Two leads come through the inside of a box boom and end in sockets near its tip. This part holds the sockets on the boom's upright side.

- The wall is 8 mm thick and has two 50 mm openings, one above the other, 64 mm between centres. The flat part of the wall is 176 high, and the wall ends 70 mm from the openings' line.
- One socket has an M24 x 1.5 thread, the other M20 x 1.5. They screw in from outside.
- To wire them, a fitter must be able to draw both sockets out together with their leads.
- With the boom fully in, a carriage plate stands 25 mm off the wall and ends 25 mm short of the openings' line. Nothing may touch it.
- Plugs are pulled by hand. 60 a year.

The sockets must come out with their leads, so they sit in a plate of their own and not in the boom's wall. It has to cover two 50 mm openings, 114 mm over all, and leave a rim for screws. 110 x 150 mm does that and stays on the flat of the wall.

One edge slides under the carriage plate when the boom is in. At 8 mm thick the plate leaves 17 mm there, and the four M5 screws are countersunk so that no head stands up. They are on 90 x 130 mm, clear of the openings. Both sockets lie on the middle line, beyond the carriage plate's edge.

8 mm also gives the sockets' fine threads five turns, so they need no nuts inside. The plate is S235, laser cut with 8 mm corner radii, then countersunk and tapped M24 x 1.5 and M20 x 1.5.

The model, in CadQuery:

```python
"""Socket plate."""

import cadquery as cq

SIDES = (-1, 1)
CLEAR = {4: 4.5, 5: 5.5, 6: 6.6, 8: 9, 10: 11, 12: 13.5, 14: 15.5, 16: 17.5}
sunk = 2.24  # ISO 10642 head, in thread diameters
socket_plate_size = (110, 150)
socket_plate_thick = 8
socket_plate_holes = [(s * 45, t * 65) for s in SIDES for t in SIDES]
tip_sockets = {"Welding socket": (24, (0, 32)), "Head socket": (20, (0, -32))}

plate = (
    cq.Workplane("XY")
    .box(*socket_plate_size, socket_plate_thick, centered=(True, True, False))
    .edges("|Z")
    .fillet(8)
    .faces(">Z")
    .workplane(origin=(0, 0, 0))
    .pushPoints(socket_plate_holes)
    .cskHole(CLEAR[5], sunk * 5, 90)
)
# through threads at their major diameter
for thread, spot in tip_sockets.values():
    plate = plate.faces(">Z").workplane(origin=(0, 0, 0)).pushPoints([spot]).hole(thread)

result = plate
```
